The tower's right flank looks bare, and we want a stepped trim block on it, painted to match. It carries no load beyond a knock or a wipe with cleaner.

Heights count from the bench, depths from the shell's front face, widths from the tower's middle. The shell is a formed plastic skin 3 mm thick. Its flank is 123.3 mm out at a depth of 49 mm, leans in by 1.5 degrees towards the front, and ends in a corner of 22 mm radius. From that corner, 13 mm deep if it were sharp, the skin slopes forward and meets the flat front face 77 mm out. Two 5.2 mm holes wait at a depth of 49 mm, 80 and 125 mm high. The skin's outer face isn't tooled and can come out 0.4 mm full. Nothing may stand ahead of the front face, because the stage sweeps past, and leads run along the flank from 180 mm up. 200 a year.

The back of this block has to follow a drafted flank and a rounded corner. Powder printing in PA12 gives that shape without a tool, which suits 200 a year, and the paint covers the grain.

The back is the shell's own surface with a 0.3 mm gap for glue, and the front corner has more room. A skin that is 0.4 mm full can still touch in places, so the glue line will vary.

Two 5 mm pegs go into the 5.2 mm holes. They pass through the 3 mm skin by about 0.8 mm, set the block's place and are bonded there. Powder printing holds about 0.3 mm, which is more than the pegs' 0.2 mm of slack, so a tight peg is filed to fit. The pegs and the back are masked from the paint, so that the glue grips the nylon itself.

Outside there are two steps. The lower one stands about 8 mm off the flank, from 61 mm high, and the upper one about 10 mm, up to 150 mm, which keeps below the leads. The foremost edge lies 6.5 mm behind the shell's face. Outer edges are rounded to 3.5 mm, save the upper step's lower edge. That one juts 1.5 to 2 mm past the lower step and is square as drawn, so it is broken by about 0.5 mm with abrasive paper before painting.

The model, in CadQuery:

```python
"""Right side block. x counts from the tower's middle and z from the bench; y grows to the rear, and the shell's front face is at y = 55."""

import math
import cadquery as cq

FACE_Y, SHELL_REAR, SHELL_BOTTOM = 55, 150, 20.5
BAND_HALF, SHELL_HALF, WAIST_Z, FLANK_R, WING_SWEEP, WING_R = 77, 124.5, 130, 3100, 13, 22
DRAFT = 1.5
DRAFT_SLOPE = math.tan(math.radians(DRAFT))
GLUE_GAP = 0.3
SIDE_PEGS, PEG_HOLE = [(104, 80), (104, 125)], 5.2


def flank(z):
    """Half the shell's width at a height: upright below the waist, one long arc above it."""
    return SHELL_HALF - max(z - WAIST_Z, 0) ** 2 / (2 * FLANK_R)


def shell_section(z, inset):
    side = lambda y: flank(z) - inset - (SHELL_REAR - y) * DRAFT_SLOPE
    half, front = side(FACE_Y + WING_SWEEP), FACE_Y + inset
    slope = WING_SWEEP / (half + inset - BAND_HALF)
    band = BAND_HALF - inset * math.tan(math.atan(slope) / 2)
    right = [(band, front), (half, front + (half - band) * slope), (side(SHELL_REAR), SHELL_REAR)]
    points = right + [(-x, y) for x, y in right[::-1]]
    section = cq.Sketch().polygon(points + points[:1]).vertices(">>Y[1]").fillet(WING_R - inset).reset()
    return section.moved(cq.Location((0, 0, z)))


def shell_body(inset=0):
    """The solid inside the shell's outer face, or inside its inner face at an inset of one wall."""
    heights = (SHELL_BOTTOM, 75, *range(WAIST_Z, 531, 80))
    return cq.Workplane("XY").placeSketch(*[shell_section(z, inset) for z in heights]).loft()


cap = (
    cq.Workplane("YZ", origin=(111, 0, 0))
    .polyline([(61.5, 111), (120, 111), (120, 150), (92, 150), (61.5, 135)])
    .close()
    .extrude(22)
    .edges("not <Z")
    .fillet(3.5)
)

studs = (
    cq.Workplane("YZ", origin=(SHELL_HALF + 1, 0, 0))
    .pushPoints(SIDE_PEGS)
    .circle((PEG_HOLE - 0.2) / 2)
    .extrude(-6)
)

ear = (
    cq.Workplane("XY", origin=(112, 63, 61))
    .box(19.5, 55, 52, centered=False)
    .edges()
    .fillet(3.5)
    .union(cap)
    .cut(shell_body(-GLUE_GAP).translate((0, -2 * GLUE_GAP, 0)))
    .union(studs)
)

result = ear
```
